This cap closes the rear of an ocean glider's pressure hull and carries its tail and inner frame. Datum: aft face on the hull's axis; (port, up), mm.

- Sea outside at 10.1 MPa, proof 12.6; dry inside.
- Hull tube: 215 outside, 204 bore, starts 46 ahead; two 198 × 3.5 O-rings; 4 mm dowel at (0,95.5).
- Tail spigot: 35.9 × 18, with its own seals; M4 screws at (±17.5,±17.5).
- 7/16-20 UNF ports: (50,0) from both faces, (-30,42), (31,-29), (38,-50).
- Inner face, at most 30 ahead: M6 posts (±55,55), (±75,-28); M4 (±52,18), (-47,-40), (15,-40); M3 (0,-78).
- M8x1 magnet and switch, opposed at (12,-61), each 7 deep, with solid metal between.
- M6 anode: (-30,-46).
- Outer cover: inner radius 107 at datum; five M5 radial screws, 37 ahead, evenly spaced from the top.
- 30 a year.

Sea pressure on a floor with a hole in its middle settles this part. With a 28 mm floor, a loosely held disc sees 1.24 × 12.6 × (92/28)² = 169 MPa at proof, and the tail's hole can double it to 337. 6061-T6 yields near 240 MPa, so I take 7075-T6, turned from a disc of 75 mm plate, which yields near 400 in its plane, 1.19 times the 337. Bar of 220 mm won't do: its middle, where the stress peaks, quenches too slowly to be sure of that. The ports and screw holes follow on the mill and in a jig.

The outside tapers from 215 to 144 mm across, because a square corner would touch the cover at 107 mm radius. Ahead of the floor the wall is 15.5 mm thick, which leaves metal under the blind M5 holes.

The spigot is 203.8 mm across and 22 long. Its grooves, 198.4 at the root, squeeze the 3.5 mm rings by 20%. Magnet and switch sit in blind holes whose drill tips stay 3.4 mm apart, so no leak path exists. Two notches in the shoulder let a lever part the joint. Hard anodising and paint protect it from sea water. The anode's thread is masked from both, because the anode works only on bare metal.

The model, in build123d:

```python
"""Aft cap. x points to port, y to the hull's top and z forward, so UP and DOWN here mean forward and aft."""

from collections import namedtuple
from math import cos, radians, sin, tan
from build123d import *

UP = (0, 0, 1)
DOWN = (0, 0, -1)
HULL_D, SEAL_BORE, RING_BORE = 215, 204, 184
DOWEL_D = 4
DOWEL_IN = 9
DOWEL_R = 95.5
PRY_D, PRY_DEPTH, PRY_SLOTS = 14, 3, [(side * (HULL_D / 2 + 2), 0) for side in (-1, 1)]
Spigot = namedtuple("Spigot", "d length root width grooves")
HULL_SPIGOT = Spigot(SEAL_BORE - 0.2, 22, 198.4, 4.5, (4, 12))
AFT_CAP_X = 564
CAP_WALL = 28
AFT_TUBE_X = 610
CAP_IN_X = AFT_CAP_X + CAP_WALL
PORT_D = 11.11
PORT_PITCH = 1.27
PORT_DRILL = 9.9
PORT_STEM = 9.5
PORT_SEAT = 12.3
PORT_SEAT_L = 2.6
PORT_MOUTH = 13.2
OIL_PORT, DEPTH_PORT, BURN_PORT, CONSOLE_PORT, RUN_AT, AFT_ANODE = (50, 0), (-30, 42), (31, -29), (38, -50), (12, -61), (-30, -46)
RUN_D = 8
RUN_IN = 7
FAIRING_SCREW_X, FAIRING_SCREWS = AFT_TUBE_X - 9, range(0, 360, 72)
BOOM_SEAT = 36
BOOM_SCREWS = [(y, z) for y in (-17.5, 17.5) for z in (-17.5, 17.5)]
POSTS = [(-55, 55), (55, 55), (-75, -28), (75, -28)]
STUD_L = 13
PLATE_T = 5
BASE_X = 864
BASE_T = 6
COVER_X = 983
TIE_X = 1365
POST_X = (CAP_IN_X, BASE_X + BASE_T, COVER_X + PLATE_T)
POST_L = (BASE_X - POST_X[0], COVER_X - POST_X[1], TIE_X - POST_X[2])
Tray = namedtuple("Tray", "length z notches windows")
AFT_TRAY = Tray(POST_L[0], 30, (66, 36), [(160, 34, 116, 32)])
TAB_Y = 52
TAB_SCREW = 12
AFT_PROBE = (0, -78)
PUMP = (-16, -40)
STEADY_EARS = (-31, 31)
Bore = namedtuple("Bore", "at way d depth tap thread pitch sink ream flat cone", defaults=(0, 0, 0, 0, False, False, 90))
COARSE = {2: 0.4, 3: 0.5, 4: 0.7, 5: 0.8, 6: 1, 8: 1.25}
ON_FLOOR = (Align.CENTER, Align.CENTER, Align.MIN)


def tapped(at, way, size, thread, depth=None, pitch=None):
    """A tapped hole, drilled past its thread. Depths are to the drill's tip."""
    pitch = pitch or COARSE[size]
    core = round(size - pitch + 0.01, 1)
    return Bore(at, way, core, depth or round(thread + 1.7 * pitch + 0.3 * core, 1), size, thread, pitch)


def port(at, way, depth, flat=False, thread=PORT_STEM + 2):
    """A 7/16-20 UNF port with the seat of its O-ring."""
    return [Bore(at, way, PORT_DRILL, depth, PORT_D, thread, PORT_PITCH, flat=flat), Bore(at, way, PORT_SEAT, PORT_SEAT_L, sink=PORT_MOUTH, flat=True, cone=60)]


def section(outside, inside=None):
    """Half section of a round piece, from rows of (diameter, z) that both rise in z."""
    inside = inside or [(0, outside[0][1]), (0, outside[-1][1])]
    corners = list(dict.fromkeys((d / 2, 0, z) for d, z in [*outside, *inside[::-1]]))
    return Face(Wire.make_polygon(corners))


def drill(holes):
    for hole in holes:
        rows = [(hole.d, 0), (hole.d, hole.depth - (0 if hole.flat else hole.d / 2 / tan(radians(59)))), (0, hole.depth)]
        if hole.tap:
            rows[:1] = [(hole.tap, 0), (hole.tap, hole.thread), (hole.d, hole.thread)]
        if hole.sink:
            rows[:1] = [(hole.sink, 0), (hole.d, (hole.sink - hole.d) / 2 / tan(radians(hole.cone / 2)))]
        cutter = Solid.revolve(section([(rows[0][0], -1), *rows]), 360, Axis.Z)
        add(Plane(hole.at, z_dir=hole.way).location * cutter, mode=Mode.SUBTRACT)


def rod(d, z0, z1, at=((0, 0),), mode=Mode.ADD):
    with Locations(*[(x, y, z0) for x, y in at]):
        Cylinder(d / 2, z1 - z0, align=ON_FLOOR, mode=mode)


def spigot(size, shoulder, way):
    """Rows of a spigot with its O-ring grooves and lead-in."""
    rows = [(size.d, 0)]
    for g in size.grooves:
        rows += [(size.d, g), (size.root, g), (size.root, g + size.width), (size.d, g + size.width)]
    rows += [(size.d, size.length - 1), (size.d - 1.2, size.length)]
    return [(d, shoulder + way * z) for d, z in rows][::way]


def ray(angle):
    """Outward from the hull's axis, so many degrees from the top toward starboard."""
    return Vector(0, -sin(radians(angle)), cos(radians(angle)))


def rim(radius, angle, z):
    """Mouth and way of a radial hole in a round piece whose z points forward."""
    out = Vector(ray(angle).Y, ray(angle).Z, 0)
    return tuple(out * radius + Vector(0, 0, z)), tuple(-out)


def tabs(tray):
    return [(y, tray.z - TAB_SCREW) for y in (-TAB_Y, TAB_Y)]


def dowel_hole(shoulder, way):
    return Bore((0, DOWEL_R, shoulder + way * HULL_SPIGOT.length), (0, 0, -way), DOWEL_D, DOWEL_IN + 2, ream=True)


def pry_slots(shoulder, way):
    """Two notches in a spigot's shoulder, from which the tube is levered off."""
    rod(PRY_D, *sorted((shoulder, shoulder - way * PRY_DEPTH)), PRY_SLOTS, Mode.SUBTRACT)


CAP_L = AFT_TUBE_X - AFT_CAP_X
CAP_END = CAP_L + HULL_SPIGOT.length
AFT_CAP_ROWS = ([(144, 0), (204, 22), (HULL_D, CAP_WALL), (HULL_D, CAP_L), *spigot(HULL_SPIGOT, CAP_L, 1)],
                [(BOOM_SEAT + 1.4, 0), (BOOM_SEAT, 2), (BOOM_SEAT, CAP_WALL - 1), (BOOM_SEAT + 2, CAP_WALL), (172, CAP_WALL), (RING_BORE, CAP_WALL + 6), (RING_BORE, CAP_END - 1), (RING_BORE + 2, CAP_END)])
AFT_CAP_WET = [*[h for p in (OIL_PORT, DEPTH_PORT, BURN_PORT, CONSOLE_PORT) for h in port((*p, 0), UP, CAP_WALL + 4)],
               *[tapped((*p, 0), UP, 4, 11.5) for p in BOOM_SCREWS], tapped((*AFT_ANODE, 0), UP, 6, 11), tapped((*RUN_AT, 0), UP, RUN_D, RUN_IN + 1.5, pitch=1)]
AFT_CAP_DRY = [*port((*OIL_PORT, CAP_WALL), DOWN, 18), *[tapped((*p, CAP_WALL), DOWN, 6, STUD_L + 1) for p in POSTS], tapped((*RUN_AT, CAP_WALL), DOWN, RUN_D, RUN_IN + 1.5, pitch=1),
               *[tapped((*p, CAP_WALL), DOWN, 4, 9.5) for p in (*tabs(AFT_TRAY), *[(PUMP[0] + y, PUMP[1]) for y in STEADY_EARS])], tapped((*AFT_PROBE, CAP_WALL), DOWN, 3, 7)]
AFT_CAP_RIM = [*[tapped(*rim(HULL_D / 2, a, FAIRING_SCREW_X - AFT_CAP_X), 5, 8.5) for a in FAIRING_SCREWS], dowel_hole(CAP_L, 1)]

with BuildPart() as cap:
    revolve(section(*AFT_CAP_ROWS), Axis.Z)
    drill(AFT_CAP_WET)
    drill(AFT_CAP_DRY)
    drill(AFT_CAP_RIM)
    pry_slots(CAP_L, 1)

result = cap.part
```
